- Leads 1.5 l/s of damp barn air down past gas sensors. The case leans 12 degrees, front down.
- Datum: middle of the case's back; X up, Z to the front. It is lowered in from the front.
- Tray: top at Z 12.2; holes 7.2 mm at (0, 0) and 3.4 mm at (55, 0); M3 threads at (50, ±15) and (-73, ±15).
- Sheet cover: underside at Z 82, on 3 mm foam; 3.4 mm holes for 2.9 mm tapping screws at (60.5, ±57), (-72.5, ±57) and (±119.5, ±50), and for pegs at (54, 48) and (-54, -48). These pegs also place the sensors' housing on the cover.
- End collars: 150 x 60 mm, centred on Z 48, X ±116; faces lean 21 degrees, further apart in front. Seals are 4 mm foam.
- Filter: 138 x 62 x 13.2 mm, from X 83.5 up, inserted from the front.
- Sensors hang from the cover at X 35, 3 and -22, within Y ±10.
- Fan: 60 mm square, X -59 to -34, on a 62 mm wide bracket with 3.4 mm peg holes at (-73, ±25). Its lead leaves through the +Y wall at X -22, in a grommet for a 6 mm notch.
- Gas module: face at Y 37; 18 mm snout at X 18, Z 30.
- 1,000 a year.

One moulding can combine walls, rails, pegs and screw ears, so at 1,000 a year a tool pays. ASA stands the damp. The shape is a trough, open to the front, so that it draws straight from the mould; the cover closes it.

Walls are 2 mm. The plan is an hourglass: mouths 152 mm wide meet the collars, and a 70 mm waist takes the fan and leaves room for the gas module. The ends slant with the collars, so their foam touches only in the last 4 mm of lowering.

Two rails, 12.3 mm apart below their lead-in and 11.4 mm at the floor, squeeze the 13.2 mm filter; its pan is 11 mm deep, so only the soft pad gives. Under it stands a roof-shaped baffle that reaches Y ±24, so drops fall beside the sensors.

The rim lies at Z 80. Eight screw ears rise to Z 82 and set the foam's squeeze at 1 mm. A spigot and a peg place the duct on the tray, and two more pegs place the fan's bracket. The snout's hole lies across the draw, so it is drilled, at 19 mm.

The model, in CadQuery:

```python
"""Duct. A trough that the deck, its sheet cover, closes. Its ends slant like a keystone's, so that their seals meet the collars only in the last 4 mm."""

from math import radians, tan
import cadquery as cq

CASE_L = 273
CASE_W = 172
CASE_D = 88
WALL = 3
DRAFT = 1
ROOT_R = 0.7
WINDOW_Z = 48
BOSS_TOP = 11
SCREEN_T = 1
SCREEN_GAP = 2
COLLAR_L = 14
SLANT = 20
SEAL = (152, 66)
SEAL_WEB = 5
SEAL_GAP = 2.7
FRAME = (138, 62)
FILTER_X = 83.5
COVER_SCREW = (54, 48)
SHEET_T = 1.2
DUCT_PEG = (55, 0)
BRACKET_PEG_Y = 25
DOWEL_D = 3
DOWEL_H = 4
SPIGOT_D = 7
DUCT_WALL, DUCT_RIM, DUCT_TOP, DUCT_R = 2, 80, 82, 10
DUCT_NECK, DUCT_MOUTH, FAN_ROOM = (54, 35), (78, 76), 12  # the waist is longer toward the fan
LAND_X, LAND_W, BRIDGE_X, BRIDGE_T, BRIDGE_SCREW = 102, 4, 110, 1.5, (119.5, 50)
DUCT_SCREW_X, DUCT_SCREW_Y = (50, -73), 15
RAIL_T, RAIL_TOP, RAIL_W, RAIL_GAP, RAIL_LEAD = 1.3, 78, 7, 12.5, (0.9, 8)
BAFFLE_APEX, BAFFLE_TIP, BAFFLE_T = 78, (68, 24), 2.6
EAR, EAR_D, EAR_H, EAR_RIB, EAR_PILOT = (60.5, 57), 6.4, 10, 2.5, 2.3
LEAD_X = -22
LEAD_NOTCH = 6
DECK_END = 126
M3_CLEAR = 3.4
PORT_PLAY = 0.5
METHANE = (80, 30, 35)
METHANE_AT = (-3, 52)
SNOUT_X, SNOUT_Z, SNOUT_D, SNOUT_L = 18, 30, 18, 12
TRAY_TOP = BOSS_TOP + SHEET_T
DUCT_FLOOR = TRAY_TOP + DUCT_WALL


def corners(x, y):
    return [(i * x, j * y) for i in (1, -1) for j in (-1, 1)]


def lean(z):
    """How far the case's walls have drawn in at this depth."""
    return (CASE_D - z) * tan(radians(DRAFT))


def both_funnels(upper):
    """These points of the upper funnel on the +Y side, and their like in the other three quarters, anticlockwise."""
    side = [*upper[::-1], *[(-x - FAN_ROOM, y) for x, y in upper]]
    return side + [(x, -y) for x, y in side[::-1]]


def along(z):
    return cq.Location((0, 0, z))


def about(axis, angle):
    return cq.Location((0, 0, 0), axis, angle)


X_AXIS, Z_AXIS = (1, 0, 0), (0, 0, 1)
DUCT_SCREWS = [(x, side * DUCT_SCREW_Y) for x in DUCT_SCREW_X for side in (-1, 1)]
BRACKET_PEGS = [(DUCT_SCREW_X[1], side * BRACKET_PEG_Y) for side in (1, -1)]
EARS = both_funnels([EAR])
DECK_SCREWS = EARS + corners(*BRIDGE_SCREW)
COVER_PEGS = [(side * COVER_SCREW[0], side * COVER_SCREW[1]) for side in (1, -1)]
WINDOWS = [
    about(Z_AXIS, turn)
    * cq.Location((CASE_L / 2 - WALL - lean(WINDOW_Z), 0, WINDOW_Z))
    * about(Z_AXIS, -90)
    * about(X_AXIS, 90 - DRAFT)
    for turn in (0, 180)
]
SCREENS = [window * along(SCREEN_GAP) for window in WINDOWS]
DUCT_ENDS = [screen * along(SCREEN_T + COLLAR_L) * about(X_AXIS, -SLANT) * along(SEAL_GAP) for screen in SCREENS]


def peg(d, high):
    """A moulded pilot with a lead-in."""
    tip = d / 2 - high * tan(radians(DRAFT))
    return (
        cq.Workplane("XZ")
        .polyline([(0, 0), (d / 2, 0), (tip, high - 1), (tip - 0.6, high), (0, high)])
        .close()
        .revolve(360, (0, 0), (0, 1))
    )


def flat(points):
    """A plane face with these corners."""
    return cq.Face.makeFromWires(cq.Wire.makePolygon([cq.Vector(x, y, 0) for x, y in points], close=True))


def hourglass(grow=0):
    """The duct's plan, overlong until its ends are cut: a waist between two mouths."""
    plan = flat(both_funnels([DUCT_NECK, DUCT_MOUTH, (CASE_L / 2, DUCT_MOUTH[1])]))
    plan = plan.fillet2D(DUCT_R, [v for v in plan.Vertices() if abs(v.Center().x) < BRIDGE_X])
    outline = plan.outerWire()
    return outline.offset2D(grow)[0] if grow else outline


def draw_down(outline, floor):
    """A block with this outline at the rim, which narrows by the draft down to the floor and keeps its corners sharp."""
    foot = outline.offset2D((floor - DUCT_RIM) * tan(radians(DRAFT)), "intersection")[0]
    return cq.Workplane(obj=cq.Solid.makeLoft([outline.moved(along(DUCT_RIM)), foot.moved(along(floor))]))


def passage(half, start, end):
    """A way along +X, whose sides spread by the draft from one height to the other."""
    wide = half + abs(end - start) * tan(radians(DRAFT))
    return (
        cq.Workplane("YZ")
        .polyline([(-half, start), (half, start), (wide, end), (-wide, end)])
        .close()
        .extrude(CASE_L / 2)
    )


def duct_room():
    """The air's way between the two bridges, and the notch for the grommet of the fan's lead. It narrows where the walls carry the end seals."""
    inside, y = cq.Face.makeFromWires(hourglass(-DUCT_WALL)), DUCT_MOUTH[1]
    quarter = [(BRIDGE_X, y - LAND_W), (LAND_X, y - LAND_W), (LAND_X - 2 * LAND_W, y)]
    half = quarter + [(-x, y) for x, y in quarter[::-1]]
    plan = flat(half + [(-x, -y) for x, y in half]).intersect(inside).Faces()[0]
    notch = (
        cq.Workplane("XY", origin=(LEAD_X, DUCT_NECK[1], DUCT_RIM))
        .rect(LEAD_NOTCH, 4 * DUCT_WALL)
        .extrude(-LEAD_NOTCH, taper=3 * DRAFT)
    )
    return draw_down(plan.outerWire(), DUCT_FLOOR).faces("<Z").edges().fillet(ROOT_R).union(notch)


def duct_end():
    """The sill of the upper end, and the way under its bridge, whose ramp lets water run out."""
    (low_x, _, low_z), (high_x, _, high_z) = (
        (DUCT_ENDS[0] * cq.Location((0, side * (SEAL[1] / 2 - SEAL_WEB), 0))).toTuple()[0] for side in (-1, 1)
    )
    half = DUCT_MOUTH[1] - LAND_W
    root = low_x - (low_z - DUCT_FLOOR + 1) * tan(radians(SLANT + DRAFT))
    sill = (
        cq.Workplane("XZ")
        .polyline([
            (root - DUCT_WALL, DUCT_FLOOR - 1),
            (root + DUCT_WALL, DUCT_FLOOR - 1),
            (low_x + DUCT_WALL, low_z),
            (low_x - DUCT_WALL, low_z),
        ])
        .close()
        .extrude(half + DUCT_WALL, both=True)
    )
    way = (
        cq.Workplane("XZ")
        .polyline([
            (BRIDGE_X - 1, low_z),
            (DECK_END, low_z),
            (DECK_END, high_z),
            (high_x, high_z + 0.5),
            (BRIDGE_X - 1, DUCT_RIM - BRIDGE_T),
        ])
        .close()
        .extrude(CASE_W / 2, both=True)
        .intersect(passage(half, DUCT_RIM, low_z))
    )
    return sill, way


def filter_rails():
    """The filter's channel, along both walls and across the floor. Behind its lead-in the upper rail squeezes the pad, which keeps the pan tight on the lower one."""
    root, upper, knee = DUCT_FLOOR - 1, FILTER_X + RAIL_GAP, RAIL_TOP - RAIL_LEAD[1]

    def flank(x, side, *depths):
        return [(x + side * (DUCT_RIM - z) * tan(radians(DRAFT / 2)), z) for z in depths]

    rails = (
        cq.Workplane("XZ")
        .polyline(flank(FILTER_X, 1, root, RAIL_TOP) + flank(FILTER_X - RAIL_T, -1, RAIL_TOP, root))
        .close()
        .polyline([
            *flank(upper + RAIL_T, 1, root, RAIL_TOP),
            (upper + RAIL_LEAD[0], RAIL_TOP),
            *flank(upper, -1, knee, root),
        ])
        .close()
        .extrude(DUCT_MOUTH[1] - DUCT_WALL + 0.4, both=True)
    )
    # The air's window through both rails
    return rails.cut(passage(FRAME[0] / 2 - RAIL_W, DUCT_FLOOR + RAIL_W, RAIL_TOP + RAIL_W))


def roof_outline():
    (x, y), apex = BAFFLE_TIP, BAFFLE_APEX
    return [(x, -y), (apex, 0), (x, y), (x - BAFFLE_T, y), (apex - BAFFLE_T, 0), (x - BAFFLE_T, -y)]


drilled = True

room, (sill, way), rails = duct_room(), duct_end(), filter_rails()
dowel, long_dowel, spigot = peg(DOWEL_D, DOWEL_H), peg(DOWEL_D, 2 * DOWEL_H), peg(SPIGOT_D, DOWEL_H)
rim = cq.Workplane("XY", origin=(0, 0, DUCT_RIM))

duct = draw_down(hourglass(), TRAY_TOP)

# Ribs that carry the ears
ear_ribs = (
    rim.pushPoints([(x + (EAR_H / 2 if x > 0 else -EAR_H / 2), y) for x, y in EARS])
    .rect(EAR_H, EAR_RIB)
    .extrude(1 - EAR_H, taper=DRAFT)
)
(right_x, right_y), (left_x, left_y) = COVER_PEGS
peg_ribs = (
    rim.moveTo(right_x + EAR_H, right_y)
    .rect(2 * EAR_H, EAR_RIB)
    .moveTo(left_x, left_y + EAR_H)
    .rect(EAR_RIB, 2 * EAR_H)
    .extrude(1 - EAR_H, taper=DRAFT)
)
duct = duct.union(ear_ribs).union(peg_ribs).cut(room)

for turn in (0, 180):
    duct = duct.cut(way.rotate((0, 0, 0), Z_AXIS, turn)).union(sill.rotate((0, 0, 0), Z_AXIS, turn))
for end in DUCT_ENDS:
    duct = duct.cut(cq.Workplane(cq.Plane(end)).rect(2 * CASE_L, 2 * CASE_L).extrude(-CASE_L / 2))

# Ears for the deck's screws and pegs; they stand above the rim and set the gasket's squeeze
for places, reach in ((DECK_SCREWS, -EAR_H), (COVER_PEGS, -1), (DECK_SCREWS + COVER_PEGS, DUCT_TOP - DUCT_RIM)):
    duct = duct.union(rim.pushPoints(places).circle(EAR_D / 2).extrude(reach, taper=DRAFT))
duct = (
    duct.copyWorkplane(cq.Workplane("XY", origin=(0, 0, DUCT_TOP)))
    .pushPoints(DECK_SCREWS)
    .cskHole(EAR_PILOT, EAR_PILOT + 0.8, 82, EAR_H)
)

# Pegs for the deck and the sensors' housing on it, for the fan's bracket, and with a spigot into the tray
for x, y in COVER_PEGS:
    duct = duct.union(long_dowel.translate((x, y, DUCT_TOP)))
for x, y in BRACKET_PEGS:
    duct = duct.union(dowel.translate((x, y, DUCT_FLOOR)))
duct = duct.union(dowel.rotate((0, 0, 0), X_AXIS, 180).translate((*DUCT_PEG, TRAY_TOP)))
duct = duct.union(spigot.rotate((0, 0, 0), X_AXIS, 180).translate((0, 0, TRAY_TOP)))
duct = duct.union(rails)

# A roof under the filter sheds drops to the sides of the sensors
roof = (
    cq.Workplane("XY", origin=(0, 0, DUCT_FLOOR))
    .polyline(roof_outline())
    .close()
    .extrude(DUCT_RIM - DUCT_FLOOR, taper=DRAFT / 2)
)
duct = (
    duct.union(roof)
    .copyWorkplane(cq.Workplane("XY", origin=(0, 0, DUCT_FLOOR)))
    .pushPoints(DUCT_SCREWS)
    .hole(M3_CLEAR)
)
if drilled:
    snout = cq.Workplane("XZ", origin=(SNOUT_X, METHANE_AT[1] - METHANE[1] / 2, SNOUT_Z))
    duct = duct.cut(snout.circle(SNOUT_D / 2 + PORT_PLAY).extrude(SNOUT_L))

result = duct
```
